A spacer is needed on the rotor shaft of a small motor, to set where the rear bearing sits.

- It is fixed on a ground 5 mm journal. At z = 0 it meets a shoulder of 6.51 mm diameter with a 0.2 mm chamfer.
- At z = 14 it stops the inner ring of a 695 bearing, 7.6 mm across, within 0.05 mm. It must not touch the bearing's shield or outer ring.
- A circuit board with a 9 mm hole surrounds it and stands still while it turns at up to 5,000 rpm.
- It carries the bearing's 14 N preload, and the force with which the bearing is pressed on.
- Quantity: 50,000 a year.

The length, 14 mm, sets the bearing's place, so both ends are faced square and held within 0.05 mm. The outside diameter is the free choice. At 7 mm it covers the shoulder fully, stays inside the bearing's 7.6 mm inner ring, and clears the board's hole by 1 mm a side.

Free-cutting brass C360 suits a short tube that comes complete off a lathe, and it needs no hardening or coating. The bore is reamed to 4.99 mm for a light press on the journal, so the bush can't creep or rattle.

Chamfers of 0.3 mm at both ends of the bore start it on the shaft. They leave a narrow ring of contact at the shoulder, about 4.8 mm², on which the 14 N preload makes only 3 MPa. Pressing the bearing on can load it far more: an inner ring 0.01 mm tight on the journal takes up to about 1 kN to move, and if the press carries that on into the bush, the ring of contact sees about 210 MPa. Half-hard C360 yields at about 310 MPa, so the bar is ordered half-hard and the press is set to stop at 1 kN.

CAD program (build123d, mm):

```python
"""Rear bush."""

from build123d import *

EDGE = 0.3  # edge break and lead-in
PRESS = 0.01  # interference of a small press fit
ROTOR_BEARING = ROTOR_SHAFT_D, ROTOR_BEARING_D, ROTOR_BEARING_W, ROTOR_INNER_D, ROTOR_OUTER_BORE = 5, 13, 4, 7.6, 11.2  # 695-ZZ
BUSH_D = 7
BUSH_BORE = ROTOR_SHAFT_D - PRESS
REAR_BUSH_L = 14
BASE = (Align.CENTER, Align.CENTER, Align.MIN)


def barrel(d, z0, z1, mode=Mode.ADD):
    """A round feature from z0 to z1, at each location in force."""
    with Locations((0, 0, min(z0, z1))):
        Cylinder(d / 2, abs(z1 - z0), align=BASE, mode=mode)


def rims(builder, d, *heights):
    """The round edges of diameter d at these heights."""
    return [e for e in builder.edges().filter_by(GeomType.CIRCLE) if abs(2 * e.radius - d) < 1e-3 and any(abs(e.arc_center.Z - z) < 1e-3 for z in heights)]


length = REAR_BUSH_L

with BuildPart() as bush:
    barrel(BUSH_D, 0, length)
    barrel(BUSH_BORE, 0, length, Mode.SUBTRACT)
    chamfer(rims(bush, BUSH_BORE, 0, length), EDGE)

result = bush.part
```
